Each wheel's fixed axle is pushed into a bore in an aluminium arm, and this part locks it there from below. Take the kingpin's axis as datum, with x pointing to the wheel.

The axle is 17 mm thick with its axis along x. Its inner end is at x = 19, and a flat faces down, 7 mm below its axis, from there to x = 52. The arm's underside lies 6.7 mm below the axle's axis. It is 50 mm wide, round about the kingpin and square at x = 54, with M6 threads at x = 26 and 43, 15.5 mm each side. A 36 mm hole round the kingpin, where the motor lead turns upward, is open below and should be closed.

The motor twists the axle with up to 24 N·m. In a kerb drop its inner end presses down with about 4 kN. Stay within 12 mm below the arm, for ground clearance. 1,200 a year, in spray and grit.

The flat stands 0.3 mm out of the arm, so a plain plate pulled up by four screws lands on the axle before it touches the arm. That makes it a laser-cut blank with no second operation, in 6 mm S355. Blackening hardly resists rust in spray, so the plate is zinc-plated, 12 µm thick, and passivated.

Half the flat's width is 4.8 mm, so 24 N·m needs 5 kN of clamping. Four M6 screws at 2.5 kN each give 10 kN, which also covers the 4 kN from the drop. At 10 kN each side of the plate carries 5 kN on a lever of 10.7 mm, over a section 33 x 6 mm: about 270 MPa. The motor's 24 N·m, over the 31 mm between the screws, adds 0.8 kN to one side: about 310 MPa, under the 355 MPa yield. The screws must be tightened to that load and no further: 3 N·m, about a third of what an M6 usually gets, which would bend the plate. Screws as slack as this can shake loose and free the axle, so they go in with medium-strength threadlocker, which a hex key can still undo. It is put on afresh each time.

The outline follows the arm 1 mm inside its sides and runs on round the kingpin, so the same plate covers the 36 mm hole. Alone it doesn't close it: the 0.3 mm gap to the arm lets in water and fine grit. So a bead of neutral-cure silicone is laid on the arm round the hole, up to both sides of the axle's flat, and fills the gap when the plate goes on. The flat lies in a slot of the arm 13 mm wide, so the bead also has to fill the groove of 1.7 mm on each side of it, which leads into the hole. The flat itself stays free of silicone, so that the plate clamps metal on metal. Whenever the plate has been off, the bead is laid anew. The screw holes are 6.6 mm.

The part in CadQuery (millimetres):

```python
"""Axle clamp. x and y start at the kingpin's axis; z = 0 is the floor, 118 below the axle's axis."""

import cadquery as cq

WHEEL_R = 118
AXLE_FLAT = 7
ARM_W = 50
CLAMP_T, CLAMP_X, CLAMP_SCREWS = 6, 52, [(x, y) for x in (26, 43) for y in (15.5, -15.5)]

CLAMP_Z = WHEEL_R - AXLE_FLAT

r = ARM_W / 2 - 1

clamp = (  # S355, zinc-plated
    cq.Workplane("XY", origin=(0, 0, CLAMP_Z - CLAMP_T))
    .moveTo(0, r)
    .threePointArc((-r, 0), (0, -r))
    .lineTo(CLAMP_X, -r)
    .lineTo(CLAMP_X, r)
    .close()
    .extrude(CLAMP_T)  # silicone fills the 0.3 between plate and arm round the kingpin's hole
    .edges("|Z").edges(">X")
    .fillet(4)
    .faces(">Z")
    .workplane(origin=(0, 0, CLAMP_Z))
    .pushPoints(CLAMP_SCREWS)
    .hole(6.6)  # M6 with threadlocker, at 3 N m
)

result = clamp
```
